Under a laser welding head sits a block that takes the slide with the protective window, the nozzle tube and the gas. The datum is the beam's axis at the head's flat underside.

- Head: 46 deep, centred on the beam, and from 17 left to 71 right of it. M3 threads lie 21 right (14 ahead and 14 behind) and 12.5 left, 15.5 behind.
- Slide: 29.9 wide, 7.9 high, its top 0.1 under the head, which only the window's seal touches; its inner end is round about the beam. It comes out forwards and must be locked from the right side.
- Nozzle tube: M20 × 1, with 6.5 mm of spigot; its shoulder must sit 29 below.
- Shield gas: M5 fitting on the left, 0.5 bar, entering below the window.
- Lamp post in front: two M3, 11 apart, centred 10 right of the beam. Wire guide holder behind: two M3, 12 apart. Both 21 below.

The beam needs Ø15. There is heat, spatter and stray laser light. 300 a year.

The shape is a box with cuts from all six sides, which suits milling from 6061-T6 bar. Aluminium also carries off the heat of stray light.

The block is 44 × 46 × 29 high, so its underside is the nozzle tube's stop. A slot 30 wide and 8 deep in the top face holds the slide, with the head as its lid. The slot's inner end is milled round, and centres the window on the beam.

On the left only 2 mm of wall remains beside the slot. There is no room for a screw at the front left, and the head's three threads avoid it. The right side is thicker, 12 mm, and takes the M4 screw that locks the slide. If this screw pressed on the slide's flank, the slide would pass the push on to the 2 mm wall. Tightened as usual (3 N m, about 3.75 kN), 4 mm above the slot's floor and spread over some 20 mm of wall, it would bend the wall outwards: the sum gives 1125 MPa, against a yield strength of 240 for 6061-T6.

So the screw, an M4 × 16, seats with its head on the block, and its last 4 mm stand in a hole in the slide. It doesn't push on the slide, and may be tightened as usual. The slide's designer is asked for that hole: Ø4.5 and 5 deep in the right flank, 19 ahead of the beam and 3.9 below the slide's top. There it lies clear of the window, and the M4 thread passes the hole of the front block screw with 1.3 mm of wall between them. The slide can move forwards by the hole's play of 0.25, which doesn't shift the beam, since the window is flat. In a slide without this hole the screw would still press on the flank, so there it must be tightened to 0.3 N m at most: its 375 N then give 113 MPa in the left wall.

The gas port enters the Ø15 beam way 13 below the head, between slot and nozzle thread. Gas then flows from the window down to the nozzle and pushes fumes away from the glass. The three screw heads are sunk 5 mm into the underside.

The part in FreeCAD (millimetres):

```python
"""Window block. x runs to the right, y to the rear and z up. The beam's axis is at x = 0, y = -140, and the head's underside at z = -128."""

import FreeCAD as App
import Part
from FreeCAD import Vector

PITCH = {3: 0.5, 4: 0.7, 5: 0.8, 6: 1, 8: 1.25, 10: 1.5, 12: 1.75, 16: 2}
CLEAR = {3: 3.4, 4: 4.5, 5: 5.5, 6: 6.6, 8: 9, 10: 11, 16: 18}
POINT = 0.3  # a 118 degree drill point, in diameters
HEAD_LEFT = -17
BEAM_Y, HEAD_T = -140, 46  # the beam's place along y, and the head's depth
HEAD_BACK, HEAD_FRONT = BEAM_Y + HEAD_T / 2, BEAM_Y - HEAD_T / 2
HEAD_FOOT = -128
BLOCK_FOOT = -157
BLOCK_RIGHT = 27
BLOCK_TAPS = [(21, -14), (21, 14), (-12.5, -15.5)]  # from the beam's axis, seen from below
DRAWER_W = 30
DRAWER_T = 8

UP = Vector(0, 0, 1)
RIGHT = Vector(1, 0, 0)
REAR = Vector(0, 1, 0)


def hole(d, depth, spot, way):
    """A round hole from a spot in a face, drilled along 'way'."""
    return Part.makeCylinder(d / 2, depth, spot, way)


def blind_tap(d, depth, spot, way):
    """A tapped hole, with its drilled hole three pitches deeper."""
    drill = d - PITCH[d]
    drill_depth = depth + 3 * PITCH[d]
    tip = Part.makeCone(drill / 2, 0, POINT * drill, spot + way * drill_depth, way)
    return hole(d, depth, spot, way).fuse(hole(drill, drill_depth, spot, way)).fuse(tip).removeSplitter()


def drawer_slot():
    """The drawer's slot, open to the front and the top."""
    h = DRAWER_W + 28
    slot = Part.makeBox(DRAWER_W, h, DRAWER_T, Vector(-DRAWER_W / 2, BEAM_Y - 14 - h / 2, HEAD_FOOT - DRAWER_T))
    corners = [e for e in slot.Edges if abs(e.Length - DRAWER_T) < 1e-6]
    return slot.makeFillet(DRAWER_W / 2 - 0.1, corners)


cutters = [drawer_slot()]

# Screw holes, counterbored from below
for u, v in BLOCK_TAPS:
    spot = Vector(u, BEAM_Y - v, BLOCK_FOOT)
    cutters.append(hole(6, 5, spot, UP))
    cutters.append(hole(CLEAR[3], HEAD_FOOT - BLOCK_FOOT + 1, spot, UP))

# Nozzle port, M20 x 1 with a flat floor, and the beam's way
foot = Vector(0, BEAM_Y, BLOCK_FOOT)
cutters.append(hole(20, 8, foot, UP))
cutters.append(hole(19, 8 + 4, foot, UP))
cutters.append(hole(15, 21 + 1, foot, UP))

# Gas port
cutters.append(hole(5, 10 + 1, Vector(HEAD_LEFT, BEAM_Y, -141), RIGHT))

# Drawer tap: the screw's head seats on the block, and its tip stands in a hole in the slide
cutters.append(hole(4, BLOCK_RIGHT - DRAWER_W / 2 + 1, Vector(BLOCK_RIGHT, BEAM_Y - 19, HEAD_FOOT - DRAWER_T / 2), -RIGHT))

# Post taps in the front and guide taps in the back
for x in (-5.5, 5.5):
    cutters.append(blind_tap(3, 6, Vector(10 + x, HEAD_FRONT, -149), REAR))
for x in (-6, 6):
    cutters.append(blind_tap(3, 6, Vector(x, HEAD_BACK, -149), -REAR))

block = Part.makeBox(BLOCK_RIGHT - HEAD_LEFT, HEAD_T, HEAD_FOOT - BLOCK_FOOT, Vector(HEAD_LEFT, HEAD_FRONT, BLOCK_FOOT))
for cutter in cutters:
    block = block.cut(cutter)

result = block.removeSplitter()
Part.show(result)
```
